All the electronics in our vehicle's base should come out as one wired unit. Design what they stand on. Datum: the middle, x across, y along.

It rests on four rubber mounts, 15 high, with M5 threads at x = ±124, y = ±226. Neighbours leave x = ±142 and y = ±255 free, but 59 above its top, at y = 85, the lift motor's plug reaches in to x = -138.

Devices with M4 screws from above:
- eight cases: x = -85, -30, 20 and 80, each at y = ±111 and ±225
- contactor: x = 100, y = 33 and 91
- radio and gyro: x = 112 and 62, y = -33 and -91
- dock contactor: y = 76, x = -65 and -7

Two circuit boards stand 12 mm above its underside on press-in M3 standoffs, which need 4.2 holes:
- x = -122, -48 and 26, y = ±39
- x = -107, -48 and 11, y = -56 and -96

The devices weigh 4 kg. The vehicle jolts over floor joints. 50 a year.

Four kilos on four soft mounts asks for a stiff, light plate that can also hold threads. I take 5 mm 5052 sheet, 276 x 480, laser-cut with corners of radius 8. It weighs about 1.8 kg and keeps 4 mm from its neighbours in x, for sway on the rubber.

At 5 mm, an M4 thread in the sheet has seven turns. All 24 device screws therefore go straight into the tray from above, with no nuts to hold underneath, and a single device can be changed with the tray in place.

Twelve holes of 4.2 are drilled for the standoffs, which press in from below. Four 5.5 holes take the mounts' screws. They lie near the corners, outside the cases, so a driver reaches them with everything fitted, and the tray lifts out whole. Straight up, its edge would rub on the lift motor's plug; shifted 2 mm toward +x once its screws are out, it passes with 2 mm to spare. The sheet stays flat and bare.

CAD program (build123d, mm):

```python
"""Tray. z = 0 is the ground under the vehicle, so the tray's underside lies at z = 77."""

from functools import cache
from build123d import *

NODE_SIZE = (130, 90)
FLOOR_Z = 62
TRAY_X, TRAY_Y, TRAY_T, MOUNT_H = 138, 240, 5, 15
UNIT_L, UNIT_ROW = 100, 168
FUSE_BOARD_SIZE = (160, 90)
FUSE_BOARD_X = -48
BRAKE_BOARD_SIZE = (130, 52)
BRAKE_BOARD_Y = -76
STANDOFF_L = 12
STANDOFF_D = 4.2
TRAY_Z = FLOOR_Z + MOUNT_H + TRAY_T
FUSE_BOARD_Z = TRAY_Z - TRAY_T + STANDOFF_L
CLEAR = {3: 3.4, 4: 4.5, 5: 5.5, 6: 6.6, 8: 9, 10: 11}  # clearance holes
UP = (0, 0, 1)


def facing(way, points):
    """Places at the points, with their z along way."""
    return [Plane(point, z_dir=way).location for point in points]


def each(frames, places):
    """The places, repeated in every frame."""
    return [frame * place for frame in frames for place in places]


def raised(frames, z):
    return each(frames, [Pos(0, 0, z)])


def grid(xs, ys, zs):
    return [(x, y, z) for x in xs for y in ys for z in zs]


def pm(*values):
    """Each value to both sides."""
    return [sign * value for value in values for sign in (-1, 1)]


SERVO_DRIVES = [Pos(x, sy * UNIT_ROW, TRAY_Z) * Rot(0, 0, 90 - 90 * sy) for x, sy in ((20, -1), (-30, -1), (20, 1), (-30, 1), (-85, 1))]
CONVERTER, SAFETY, COMPUTER = Pos(80, UNIT_ROW, TRAY_Z), Pos(-85, -UNIT_ROW, TRAY_Z), Pos(80, -UNIT_ROW, TRAY_Z)
CONTACTOR, RADIO, GYRO = Pos(100, 62, TRAY_Z), Pos(112, -62, TRAY_Z), Pos(62, -62, TRAY_Z)
DOCK_CONTACTOR = Pos(-36, 76, TRAY_Z) * Rot(0, 0, 90)
SMALL_UNIT_L = 44
MOUNTS = facing(UP, grid(pm(TRAY_X - 14), pm(TRAY_Y - 14), [FLOOR_Z]))
FUSE_BOARD = Pos(FUSE_BOARD_X, 0, FUSE_BOARD_Z)
BRAKE_BOARD = Pos(FUSE_BOARD_X, BRAKE_BOARD_Y, FUSE_BOARD_Z)
FUSE_BOARD_HOLES, BRAKE_BOARD_HOLES, NODE_HOLES = [grid([0, *pm(w / 2 - 6)], pm(length / 2 - 6), [0]) for w, length in (FUSE_BOARD_SIZE, BRAKE_BOARD_SIZE, NODE_SIZE)]
STANDOFFS = each([FUSE_BOARD], facing(UP, FUSE_BOARD_HOLES)) + each([BRAKE_BOARD], facing(UP, BRAKE_BOARD_HOLES))
UNIT_SCREWS = [at * Pos(0, y, 3) for at, length in [*[(at, UNIT_L) for at in (*SERVO_DRIVES, CONVERTER, SAFETY, COMPUTER)], *[(at, SMALL_UNIT_L) for at in (CONTACTOR, DOCK_CONTACTOR, RADIO, GYRO)]] for y in pm(length / 2 + 7)]


def oblong(plane, us, vs, corner=0):
    """A rectangle between two pairs of coordinates."""
    with BuildSketch(plane) as sketch:
        with Locations((sum(us) / 2, sum(vs) / 2)):
            Rectangle(us[1] - us[0], vs[1] - vs[0])
        if corner:
            fillet(sketch.vertices(), corner)
    return sketch.sketch


def block(xs, ys, zs, mode=Mode.ADD, corner=0):
    extrude(oblong(Plane.XY.offset(zs[0]), xs, ys, corner), zs[1] - zs[0], mode=mode)


def drill(d, places, depth=20):
    """Holes along the places' z, to depth on both sides of them."""
    with Locations(*places):
        Hole(d / 2, depth)


@cache
def make_tray():
    with BuildPart() as part:
        block(pm(TRAY_X), pm(TRAY_Y), (TRAY_Z - TRAY_T, TRAY_Z), corner=8)
        drill(CLEAR[5], raised(MOUNTS, MOUNT_H))
        drill(4, UNIT_SCREWS)
        drill(STANDOFF_D, STANDOFFS)
    return part.part


result = make_tray()
```
